This plate ties a tugger's tow pin, sprung drive unit and wheel lift to its frame, 150 a year, indoors. From the pin's axis (x left, y rearward, mm), cross walls stand under it at y −103 and 580 and 20 mm rails at x ±146; a flat lid lies directly on top. It takes:

- a 50 mm collar boss with four M6 screws, 32 mm ahead, behind, left and right;
- four posts at x ±110, y 25 and 475, on M8 button screws from above, each against a 38 mm pad, 4 mm thick, welded under the plate;
- M6 bearing-block screws from below at x −61 and −13, y 54.5 and 445.5;
- M6 bracket screws from above at x −67 and −7, y 485 and 509;
- M5 lid screws at x ±115, y 160, 508 and 555, and an M5 stop screw at −34, −95;
- a hand key at 16, −80, and fingers through lid slots at ±122, −8.

Lever hubs at y 64 to 74 and 426 to 436 rise 4 mm past its underside. The pin pulls 324 N, 112 mm above the plate; the lift hangs 790 N from it.

One flat plate can hold every unit in true relation, so I use 8 mm S235, 304 × 683 mm, laser-cut and welded to walls and rails. Welding pulls it out of flat, and a post that leans over 0.05° binds in the drive unit's bushes, so the four post pads are faced in one set-up after the frame is welded. The thickness gives M5 and M6 threads 8 mm of depth, so lid and bearing blocks need no nuts.

The lid lies on the plate, so heads must sink. The post holes are counterbored 16 mm wide and 4.6 mm deep for 4.4 mm heads, which leaves 3.4 mm beneath them. Their 9 mm clearance lets each post find its place before it is tightened. The bracket's screws are countersunk.

A window of 150 × 375 mm clears the lever hubs and opens the drive unit to a hand from above. It leaves 77 mm of plate on each side, over the rails.

The pin's pull tips the collar with 324 × 112 = 36 N m, which its four screws take. The hole is 0.4 mm wider than the boss. Two 48 × 36 mm openings give fingers room under the lid's slots.

The model, in build123d:

```python
"""Top plate. Carries the pin unit, the drive unit's posts and the lift.
Here y runs from the vehicle's nose, so the pin's axis is at y = 720; z = 0 is the plate's underside."""

import math
from build123d import *

def sin(degrees):
    return math.sin(math.radians(degrees))


def cos(degrees):
    return math.cos(math.radians(degrees))


def polar(radius, angle, centre=(0, 0)):
    return centre[0] + radius * cos(angle), centre[1] + radius * sin(angle)


def ring_of(count, radius, start=0):
    return [polar(radius, start + k * 360 / count) for k in range(count)]


def corners_of(du, dv, centre=(0, 0)):
    return [(centre[0] + a * du, centre[1] + b * dv) for a in (1, -1) for b in (-1, 1)]


SIDES = (1, -1)  # the vehicle's left (+x) and right; the nose is at y = 0
CLEAR = {2.5: 2.9, 3: 3.4, 4: 4.5, 5: 5.5, 6: 6.6, 8: 9}  # clearance holes, ISO 273 medium
SUNK = 2.24  # head of an ISO 10642 screw, in diameters
LENGTH = 1830
WALL = 3
LID_SEAM = 1250
SLOT_X = 122
SLOT_L = 44
LATCH_AT = (-22, 592)
KEEPER = (-12, 33)
PLATE = 8
PLATE_HALF = 152
BULKHEADS = (617, 1297, 1640)
KEEPER_AT = (LATCH_AT[0] + KEEPER[0], LATCH_AT[1] + KEEPER[1])
LID_SCREW_X = 115
DECK_SCREWS = [(s * LID_SCREW_X, y) for s in SIDES for y in (880, LID_SEAM - 22)]
BAY_SCREWS, TAIL_SCREWS = [[(s * LID_SCREW_X, y) for s in SIDES] for y in (LID_SEAM + 25, LENGTH - 20)]
PIN_Y = 720
COLLAR_BOSS = 50
COLLAR_SCREWS = ring_of(4, 32)
PIN_WEB_Y = 658
PIN_WORM = (-26, -16, -18)
HAND_HOLE_AT, HAND_HOLE_D = (-PIN_WORM[1], PIN_WEB_Y + PIN_WORM[2]), 12
DRIVE_Y = 970
CARRIER_END = 174
POST_X = 110
POST_Y = 225
POST_SINK = 16
POST_SINK_H = 4.6
POSTS = corners_of(POST_X, POST_Y)
LIFT_AT = (-37, 191)
LEVER_T = 10
LEVER_Y = CARRIER_END + 2
PILLOW_T = 18
PILLOW_PITCH = 48
PILLOW_Y = LEVER_Y + LEVER_T + 0.5 + PILLOW_T / 2
PILLOW_SCREWS = [(LIFT_AT[0] + k * PILLOW_PITCH / 2, s * PILLOW_Y) for s in SIDES for k in SIDES]
LIFT_WEB_Y = 209
LIFT_SCREWS = [(LIFT_AT[0] + s * 30, LIFT_WEB_Y + y) for s in SIDES for y in (26, 50)]


def shifted(spots, du, dv):
    return [(u + du, v + dv) for u, v in spots]


ADD, CUT = Mode.ADD, Mode.SUBTRACT


def level(z):
    """Sketch in x and y; depths run toward +z."""
    return Plane.XY.offset(z)


def pads(plane, spots, width, height, depth, radius=0, mode=ADD):
    with BuildSketch(plane) as sketch:
        with Locations(*spots):
            RectangleRounded(width, height, radius) if radius else Rectangle(width, height)
    extrude(sketch.sketch, amount=depth, dir=plane.z_dir, mode=mode)


def rounds(plane, spots, d, depth, mode=ADD):
    with BuildSketch(plane) as sketch:
        with Locations(*spots):
            Circle(d / 2)
    extrude(sketch.sketch, amount=depth, dir=plane.z_dir, mode=mode)


def holes(plane, spots, d, depth):
    rounds(plane, spots, d, depth, CUT)


def countersinks(plane, spots, thread, depth):
    with Locations(plane):
        with Locations(*spots):
            Cone(0, SUNK * thread / 2, SUNK * thread / 2, align=(Align.CENTER, Align.CENTER, Align.MAX), mode=CUT)
    holes(plane, spots, CLEAR[thread], -depth)


y0, y1, top = BULKHEADS[0], BULKHEADS[1] + WALL, level(PLATE)
with BuildPart() as part:
    pads(level(0), [(0, (y0 + y1) / 2)], 2 * PLATE_HALF, y1 - y0, PLATE, 5)
    pads(top, [(0, DRIVE_Y)], 150, 2 * PILLOW_Y - PILLOW_T + 2, -PLATE, 12, CUT)
    pads(top, [(s * (SLOT_X - 12), PIN_Y - 16) for s in SIDES], SLOT_L + 4, 36, -PLATE, 6, CUT)  # room for fingers under the lid's slots
    holes(top, [(0, PIN_Y)], COLLAR_BOSS + 0.4, -PLATE)
    holes(top, shifted(COLLAR_SCREWS, 0, PIN_Y), CLEAR[6], -PLATE)
    holes(top, shifted(POSTS, 0, DRIVE_Y), CLEAR[8], -PLATE)  # each post floats 0.5 until it is tightened in its bushes
    holes(top, shifted(POSTS, 0, DRIVE_Y), POST_SINK, -POST_SINK_H)
    holes(top, shifted(PILLOW_SCREWS, 0, DRIVE_Y), 6, -PLATE)
    countersinks(top, shifted(LIFT_SCREWS, 0, DRIVE_Y), 6, PLATE)
    holes(top, DECK_SCREWS + BAY_SCREWS + [KEEPER_AT], 5, -PLATE)
    holes(top, [HAND_HOLE_AT], HAND_HOLE_D, -PLATE)

result = part.part
```
